A hand-cranked steel screw moves a breaker in and out of its frame, and two of these parts carry it: they guide its 18 mm journals and take up to 3 kN of end thrust from a 21 mm collar that turns between them, 27.5 mm long. The screw's axis runs 11 mm from a steel plate on one side, and on the other side a guide plate must be held exactly 30 mm from the first; both have 5.2 mm holes 13 mm above and below the axis, but the guide plate lacks the upper one at the rear block. From the collar's rear face to the nut on the screw, 11 mm is free. The screw makes 42 slow turns per move, is greased once for life, and 6,000 blocks a year are needed.

Bearing, thrust face and spacer can be one block, 30 × 36 × 10 mm. Its 30 mm width sets the distance of the two plates. The bore lies off centre, 11 mm from one side, because the screw does. At 18.1 mm it gives the journal 0.1 mm of play.

The collar presses on a ring of 21/18.1 mm, or 89 mm²: 3 kN gives 34 MPa, which greased brass bears at hand speed. Steel on steel could seize there. With 10 mm of thickness, the rear block fits between collar and nut and leaves 1 mm for play.

Drawn flat bar of 30 × 10 mm already has smooth, parallel faces for the thrust and for both plates. Only the ends are sawn, and they touch nothing.

Two holes run through the width and are tapped M5 from both sides, 10 mm deep, so each plate has its own screws. Between thread and bore 1.5 mm remains. C360 drills, reams and taps cleanly.

The model, in CadQuery:

```python
"""Thrust block."""

import cadquery as cq

OUTER_PLATE_X = (94, 98)
RACK_SCREW_D = 18
RACK_SCREW_X = 83
THRUST_BLOCK_W = 30
THRUST_BLOCK_HOLES = (-13, 13)
THRUST_BORE = RACK_SCREW_D + 0.1


def make_thrust_block():
    face = OUTER_PLATE_X[0] - RACK_SCREW_X
    holes, back = [(0, z) for z in THRUST_BLOCK_HOLES], face - THRUST_BLOCK_W
    return (
        cq.Workplane("XZ")
        .center((back + face) / 2, 0)
        .rect(THRUST_BLOCK_W, 36)
        .extrude(5, both=True)
        .cut(cq.Workplane("XZ").circle(THRUST_BORE / 2).extrude(5, both=True))
        .faces(">X")
        .workplane(origin=(0, 0, 0))
        .pushPoints(holes)
        .cboreHole(4.2, 5, 10)
        .faces("<X")
        .workplane(origin=(0, 0, 0))
        .pushPoints(holes)
        .hole(5, 10)
    )


result = make_thrust_block()
```
